- Two of these form the hinge of a syringe's folding barrel: 1,200 a year.
- Datum: the flat seat under the screw's head; depths run inward to the barrel.
- Ear: tapped M3 x 0.35 from 0 to 2.55 mm. The seat lies in a counterbore 4.3 mm across and 0.4 mm deep.
- Barrel: its wall lies between 2.6 and 3.45 mm and has a 2.5 mm hole that turns on the screw.
- Inside the barrel a glass cartridge and a close-fitting sleeve slide past, so nothing may stand beyond 3.45 mm.
- Outward, the neighbouring housing stands 1.4 mm above the seat. The screw must not stand higher, as it goes into a horse's mouth.
- Load: 158 N across the screw, at the barrel's wall.
- Held with thread locker; removable with a key.
- Washed and steamed at 134 °C.

Thread and bearing have to fit into 3.45 mm, so the screw is stepped. The thread fills the ear and a plain 2.47 mm journal carries the barrel. The journal is smaller than the thread's root, so it passes through the tapped hole. It ends flush with the barrel's bore.

At 158 N the journal sees 33 MPa in shear and presses on the 0.85 mm wall at 75 MPa, which is modest for 316. Journal and thread are turned in one chucking, so the hinge runs true to the thread. A relief 0.9 mm long under the head gives the threading tool room and leaves 1.6 mm of thread.

The head is 3.8 mm across and 1.3 mm high, just below the housing's outside. Its domed edge and polish suit soft tissue. A 1.5 mm hexagon socket is broached 0.9 mm deep over a drilled pilot.

CAD program (CadQuery, mm):

```python
"""Pivot screw. The head bears on z = 0 and the journal points down."""

import cadquery as cq

LOCK_FIT = 0.03
CHAMBER_D = 9.3
PIVOT_HOLE_D = 2.5
SCREW_SEAT_AT = 8.1
SCREW_HEAD_D, SCREW_HEAD_H, SCREW_DOME_H, SCREW_CROWN_D = 3.8, 1.3, 0.6, 2
KEY_AF, KEY_DEPTH, KEY_PILOT_DEPTH = 1.5, 0.9, 1.1  # socket for an ISO 2936 key
SCREW_D = 3
SCREW_THREAD_L = 2.5
SCREW_CHAMFER = 0.25
SCREW_RELIEF_D, SCREW_RELIEF_L = 2.5, 0.9
JOURNAL_D, SCREW_L = PIVOT_HOLE_D - LOCK_FIT, SCREW_SEAT_AT - CHAMBER_D / 2  # through the barrel's whole wall

brim, crown = (SCREW_HEAD_D / 2, SCREW_HEAD_H - SCREW_DOME_H), (SCREW_CROWN_D / 2, SCREW_HEAD_H)

screw = (
    cq.Workplane("XZ")
    .moveTo(0, SCREW_HEAD_H)
    .lineTo(*crown)
    .tangentArcPoint(brim, relative=False)  # domed head
    .lineTo(SCREW_HEAD_D / 2, 0)
    .lineTo(SCREW_RELIEF_D / 2, 0)
    .lineTo(SCREW_RELIEF_D / 2, -SCREW_RELIEF_L)
    .lineTo(SCREW_D / 2, -SCREW_RELIEF_L)
    .lineTo(SCREW_D / 2, -SCREW_THREAD_L + SCREW_CHAMFER)
    .lineTo(SCREW_D / 2 - SCREW_CHAMFER, -SCREW_THREAD_L)
    .lineTo(JOURNAL_D / 2, -SCREW_THREAD_L)
    .lineTo(JOURNAL_D / 2, -SCREW_L)
    .lineTo(0, -SCREW_L)
    .close()
    .revolve(360, (0, 0), (0, 1))
)

pilot = (
    cq.Workplane("XY", origin=(0, 0, SCREW_HEAD_H))
    .circle(KEY_AF / 2)
    .extrude(-KEY_PILOT_DEPTH)
)
socket = (
    cq.Workplane("XY", origin=(0, 0, SCREW_HEAD_H))
    .polygon(6, KEY_AF, circumscribed=True)
    .extrude(-KEY_DEPTH)
    .rotate((0, 0, 0), (0, 0, 1), 30)
)

result = screw.cut(pilot).cut(socket)
```
